The fixed lower post of a folding drum stand carries a cast collar at its foot and a cast clamp body at its top, both pressed on up to shoulders 221 mm apart. Their bores are 24.8 mm and cover the lowest 12.5 mm and the top 28 mm; 3 mm pins fix them 5.5 and 208 mm above the foot. An M8 screw must pass through one wall at 214 mm, opposite the upper pin, to press on a plastic guide bush of 22.4 mm that hangs inside. Seen from above, the lower pin sits 120° anticlockwise from this screw. Between the castings, a second collar slides on guide lands 25.3 mm across. The post sees up to 42 N m of bending, is in full view and must be bright-plated. 20,000 are needed a year.

The sliding lands and the inner bush leave little choice: a 25 mm tube with a 1.2 mm wall has a bore of 22.6 mm, which clears the bush by 0.2 mm. I use structural steel tube, sawn to 221 mm and chrome-plated; its open ends let the plating baths drain.

Stock tube is not accurate enough for a press fit, so both ends are ground to 24.82 mm, 0.02 mm tight in the castings. Short tapers lead the ends in.

The screw gets a 10 mm window, 2 mm wider than its thread. That is the weakest section: 42 N m there gives under 140 MPa, against a yield of 355. The two 3 mm pin holes go through one wall each and are drilled with the castings in place.

The part in CadQuery (millimetres):

```python
"""Lower tube."""

from math import cos, radians, sin, sqrt
import cadquery as cq

TIGHT = 0.02
PIN_D = 3
LEG_W = 14
LEG_L, LEG_KNEE, BRACE_L = 198, 70, 64  # from the pivots
LEG_SLOPE = 39
FOOT_R = 20.5
LEG_SCREW_TURN, BRACE_PIN_TURN = 180, -60  # between two legs
LOWER_D = 25
TUBE_WALL = 1.2
LOWER_SEAT = 24.8
TUBE_LEAD = 0.4
LIP_T = 1.5
CLAMP_Z = 287
CLAMP_H = 32
CLAMP_SCREW_DOWN = 11
CLAMP_PIN_DOWN = 17
FLANGE_T = 2.5
SCREW_D = 8
LEG_Z = FOOT_R + LEG_L * sin(radians(LEG_SLOPE))
KNEE_OUT = LEG_KNEE * cos(radians(LEG_SLOPE))
BRACE_RISE = sqrt(BRACE_L**2 - KNEE_OUT**2)
BRACE_Z = LEG_Z - LEG_KNEE * sin(radians(LEG_SLOPE)) - BRACE_RISE
LOWER_Z = BRACE_Z - LEG_W / 2 + LIP_T
CLAMP_ABOVE = FLANGE_T + LIP_T
LOWER_L = round(CLAMP_Z - CLAMP_ABOVE - LOWER_Z)
LOWER_PINS = [(BRACE_PIN_TURN - LEG_SCREW_TURN, BRACE_Z - LOWER_Z, PIN_D), (180, LOWER_L + CLAMP_ABOVE - CLAMP_PIN_DOWN, PIN_D)]
LOWER_WINDOW = (0, LOWER_L + CLAMP_ABOVE - CLAMP_SCREW_DOWN, SCREW_D + 2)
LOWER_SEAT_R = (LOWER_SEAT + TIGHT) / 2
CLAMP_FOOT = LOWER_L + CLAMP_ABOVE - CLAMP_H
LOWER_OUTLINE = [(LOWER_SEAT_R - TUBE_LEAD, 0), (LOWER_SEAT_R, 1), (LOWER_SEAT_R, LEG_W - 1), (LOWER_D / 2, LEG_W - 0.5),
                 (LOWER_D / 2, CLAMP_FOOT - 1), (LOWER_SEAT_R, CLAMP_FOOT - 0.5), (LOWER_SEAT_R, LOWER_L - 1), (LOWER_SEAT_R - TUBE_LEAD, LOWER_L)]

bore_r = LOWER_D / 2 - TUBE_WALL
tube = (
    cq.Workplane("XZ")
    .polyline([(bore_r, 0), *LOWER_OUTLINE, (bore_r, LOWER_L)])
    .close()
    .revolve(360, (0, 0, 0), (0, 1, 0))
)
for turn, z, d in (*LOWER_PINS, LOWER_WINDOW):
    drill = cq.Workplane("YZ", origin=(0, 0, z)).circle(d / 2).extrude(LOWER_D)
    tube = tube.cut(drill.rotate((0, 0, 0), (0, 0, 1), turn))

result = tube
```
